- Carries the right-hand mirror of a 1/14 dump truck, out from the side of the hood.
- Datum: the upper of two M1.6 threads in the hood's 1 mm steel side; x forward, y outward from the sheet, z up. The lower thread is at x = 1, z = -8.3.
- The hood's flat ear ends at x = 3; ahead of it is open air.
- Mirror head: 18.6 wide, 26.6 high, about 3 g, centred at x = 20, y = 5.6, z = 19.2, and turned 17° with its outer edge to the rear.
- The head's back has an upright groove 2.1 mm wide, open at the bottom and ending 2 mm below the head's centre.
- It is the widest point of the machine. It should take a 10 N knock on the mirror without staying bent.
- Outdoors. 120 a year.

The groove asks for a 2 mm blade, so the whole arm is one piece of 2 mm sheet, laser-cut, bent once by 17° and painted.

A pad of about 6 x 14 mm lies on the hood and takes both M1.6 screws. Past the bend a 9 mm high arm runs forward, and from its end a post 2.5 mm wide rises into the groove, stopping just short of its end. The groove leaves only 0.05 mm on each side of the blade, about one coat of paint, so the post's two sides are masked over the top 5.5 mm, where they stand in the groove, and are glued in bare. Its front edge lies open to the weather and keeps its paint.

A 10 N knock on the mirror's top edge bends the post's foot with 10 × 32 = 320 N mm. On a 2.5 x 2 mm section that is 192 MPa. S355 yields at 355 MPa, so the post springs back.

Two windows lighten the arm and make it look like a bracket. They leave bars 2.2 mm high, and the first starts 3 mm past the bend line so that the fold stays in full metal.

The model, in FreeCAD:

```python
"""Right mirror arm, in the truck's coordinates: the upper thread, the brief's datum, is at (174, -85, 167.3), and outward is -y."""

import math
import FreeCAD as App
import Part
from FreeCAD import Vector

Z = Vector(0, 0, 1)
SIDE = App.Placement(Vector(0, 0, 0), App.Rotation(Vector(1, 0, 0), 90))
CLEAR = {1.6: 1.8, 2: 2.4, 2.5: 2.9, 3: 3.4, 4: 4.5, 6: 6.2}


def polar(start, length, angle):
    return (start[0] + length * math.cos(math.radians(angle)), start[1] + length * math.sin(math.radians(angle)))


HOOD_Y = 85
RIGHT_ARM_SCREWS, ARM_T, ARM_ROOT, ARM_TURN, ARM_REACH, RIGHT_MIRROR_Z = [(174, 167.3), (175, 159)], 2, 179, 17, 17, 186.5


def wire(points):
    """A closed wire through (u, v) corners; a third number rounds the corner."""
    corners, edges = [], []
    for k, p in enumerate(points):
        here = Vector(p[0], p[1], 0)
        before, after = points[k - 1], points[(k + 1) % len(points)]
        back = (Vector(before[0], before[1], 0) - here).normalize()
        on = (Vector(after[0], after[1], 0) - here).normalize()
        half, r = back.getAngle(on) / 2, p[2] if len(p) > 2 else 0
        if r:
            middle = here + (back + on).normalize() * (r / math.sin(half) - r)
            corners.append((here + back * (r / math.tan(half)), middle, here + on * (r / math.tan(half))))
        else:
            corners.append((here, None, here))
    for a, b in zip(corners, corners[1:] + corners[:1]):
        if a[1] is not None:
            edges.append(Part.Arc(*a).toShape())
        if (a[2] - b[0]).Length > 1e-6:
            edges.append(Part.LineSegment(a[2], b[0]).toShape())
    return Part.Wire(edges)


def plate(placement, points, height):
    """The outline drawn on the placement's XY plane and extruded along its z."""
    solid = Part.Face(wire(points)).extrude(Z * height)
    solid.Placement = placement
    return solid


ARM, ARM_Z = App.Placement(Vector(ARM_ROOT, -HOOD_Y, 0), App.Rotation(Z, -ARM_TURN)), (159, 168)

face, pad = ARM * SIDE, App.Placement(Vector(0, -HOOD_Y, 0), SIDE.Rotation)
root, x, top = (ARM_ROOT, -HOOD_Y), ARM_REACH, RIGHT_MIRROR_Z - 2.1
low, high = ARM_Z[0] + 2.2, ARM_Z[1] - 2.2

# The section of the bent sheet: thickness ARM_T, inside radius ARM_T
end = polar(root, 2, -ARM_TURN)
mitre = ARM_T * math.tan(math.radians(ARM_TURN / 2))
fold = plate(App.Placement(Vector(0, 0, ARM_Z[0]), App.Rotation()), [
    end,
    (ARM_ROOT, -HOOD_Y, 2 * ARM_T),
    (ARM_ROOT - 3, -HOOD_Y),
    (ARM_ROOT - 3, -HOOD_Y - ARM_T),
    (ARM_ROOT - mitre, -HOOD_Y - ARM_T, ARM_T),
    polar(end, ARM_T, -ARM_TURN - 90),
], ARM_Z[1] - ARM_Z[0])

arm = fold.fuse(plate(face, [(2, ARM_Z[0]), (x + 2.5, ARM_Z[0], 6), (x + 2.5, top), (x, top), (x, ARM_Z[1], 1), (2, ARM_Z[1])], ARM_T))
arm = arm.cut([
    plate(face, [(3, low, 1.2), (7.5, low, 1.2), (7.5, high, 1.2), (3, high, 1.2)], ARM_T),
    plate(face, [(9.5, low, 1.2), (x + 0.3, low, 3), (x + 0.3, high, 1.2), (9.5, high, 1.2)], ARM_T),
])
arm = arm.fuse(plate(pad, [(172.6, 156.3, 1), (ARM_ROOT - 1.5, 156.3, 1), (ARM_ROOT - 1.5, 170.5, 1), (171.3, 170.5, 1)], ARM_T))
arm = arm.cut([Part.makeCylinder(CLEAR[1.6] / 2, ARM_T, Vector(u, -HOOD_Y, v), Vector(0, -1, 0)) for u, v in RIGHT_ARM_SCREWS])

result = arm.removeSplitter()
Part.show(result)
```
